The landing leg of a quadcopter, leaning 18 degrees outboard.

- Upper end: a pinch socket with a 25.1 mm bore, 24 mm deep to its shoulder.
- Lower end: a skid fitting with a 25.2 mm bore, 19 mm deep, in which the leg is bonded.
- Datum: the lower fitting's floor. The upper shoulder is 245 mm above it along the leg.
- Each fitting has a 2.5 mm spring pin that must also pass through the leg: the lower 9 mm above the datum, side to side; the upper 9 mm below its shoulder, fore and aft.
- Landing loads at the skid: 47 N up with 23.5 N outboard, or 47 N up at 158 mm along the skid.
- Every gram counts, as the bare aircraft may weigh only 1 kg.
- 500 a year, used on damp ground.

Both bores suit stock 25 mm tube, and low mass calls for a thin wall. Roll-wrapped phenolic laminate with a 1 mm wall has a section modulus of 435 mm³.

In a drifting landing the moment where the leg leaves its socket is about 9,040 N mm, so 9,040 / 435 = 21 MPa. Landing on one end of the skid gives 47 x 158 = 7,430 N mm fore and aft, or 17 MPa.

The tube is sawn square at 245 mm, so it stands on both shoulders. The two pin holes are square to each other, and between them they set the skid fore and aft. The upper holes lie on the neutral axis when the leg bends outboard, the lower ones when it bends fore and aft. Each end's worst bending thus passes its holes by.

Both pairs are drilled in one jig, so the angle between them does not depend on the operator. A plug backs the thin wall while the carbide drill breaks through.

The part in CadQuery (millimetres):

```python
"""Leg tube."""

import cadquery as cq

PIN_D = 2.5
PIN_FROM_END = 9  # of the tube, which stands on its shoulder
TUBE_D, TUBE_WALL = 25, 1
LEG_LENGTH = 245


def tube(diameter, length):
    return (
        cq.Workplane("XY")
        .circle(diameter / 2)
        .circle(diameter / 2 - TUBE_WALL)
        .extrude(length)
    )


def pin_hole(plane, height):
    return (
        cq.Workplane(plane, origin=(0, 0, height))
        .circle(PIN_D / 2)
        .extrude(TUBE_D, both=True)
    )


# Holes for the skid fitting's pin and the socket's, square to each other, set the skid fore and aft
leg = (
    tube(TUBE_D, LEG_LENGTH)
    .cut(pin_hole("YZ", PIN_FROM_END))
    .cut(pin_hole("XZ", LEG_LENGTH - PIN_FROM_END))
)

result = leg
```
